Two parallel plates carry the hip gears of a powered leg brace. Below the gears something must tie the plates together and guard the small gear from the sides. Ten a year.

Datum: the line through the plates' two fixing holes.

- Plates: 19 mm apart, 6 mm thick, 52 mm wide here, ending 16 mm below the datum. Each has 5.5 mm holes 18 mm either side of the middle.
- Small gear: 25 mm across its tips, axis 32 mm above the datum.
- Large gear: 100 mm across its tips, axis 92 mm above the datum.
- Load: up to 650 N between the plates, in their plane, reversing.
- Fingers must not reach the small gear from front or back.
- The outer plate comes off for service while the inner one stays.

The part is a spacer and a guard at once, so I mill both from one piece of 6061: a U with its outline and threads cut in one set-up.

The base is 50 mm wide, 16 mm deep and 19 mm thick, which sets the distance between the plates. Two M5 threads go right through. A screw enters each from either side, so the outer plate comes off while the block stays on the inner one. Shared by two screws, 650 N is 325 N each. In 5.5 mm holes the screws' grip must carry that, or the plates shift at every reversal. At a friction of 0.15 it takes 2.2 kN a screw, and tightening to 5 N m gives about 5 kN. Should a plate slip all the same, 325 N is about 26 MPa over an M5 thread's core.

The cheeks are 5 mm thick and rise 43 mm above the hole line. Between them are 40 mm, which leaves the small gear 7.5 mm on each side. They stop about 3 mm short of the large gear's tips, too little for a finger. The inner corners are R7, so an ordinary end mill clears the deep opening.

CAD program (CadQuery, mm):

```python
"""Hip block. Ties the two hip plates together; its cheeks keep fingers from the small gear."""

import cadquery as cq

PLATE_GAP = 19
BLOCK_SIZE, BLOCK_V, BLOCK_BOLT, BLOCK_CHEEK, BLOCK_TOP = (50, 16), -92, 18, 5, -49

wide, deep = BLOCK_SIZE

gap = (
    cq.Workplane("XY", origin=(0, deep / 2, 0))
    .box(wide - 2 * BLOCK_CHEEK, 2 * wide, 2 * PLATE_GAP, centered=(True, False, True))
    .edges("|Z")
    .fillet(7)
)

block = (
    cq.Workplane("XY", origin=(0, -deep / 2, 0))
    .box(wide, BLOCK_TOP - BLOCK_V + deep / 2, PLATE_GAP, centered=(True, False, True))
    .edges("|Z")
    .fillet(2)
    .cut(gap)
    .faces(">Z")
    .workplane(origin=(0, 0, 0))
    .pushPoints([(-BLOCK_BOLT, 0), (BLOCK_BOLT, 0)])
    .hole(5)
)

result = block
```
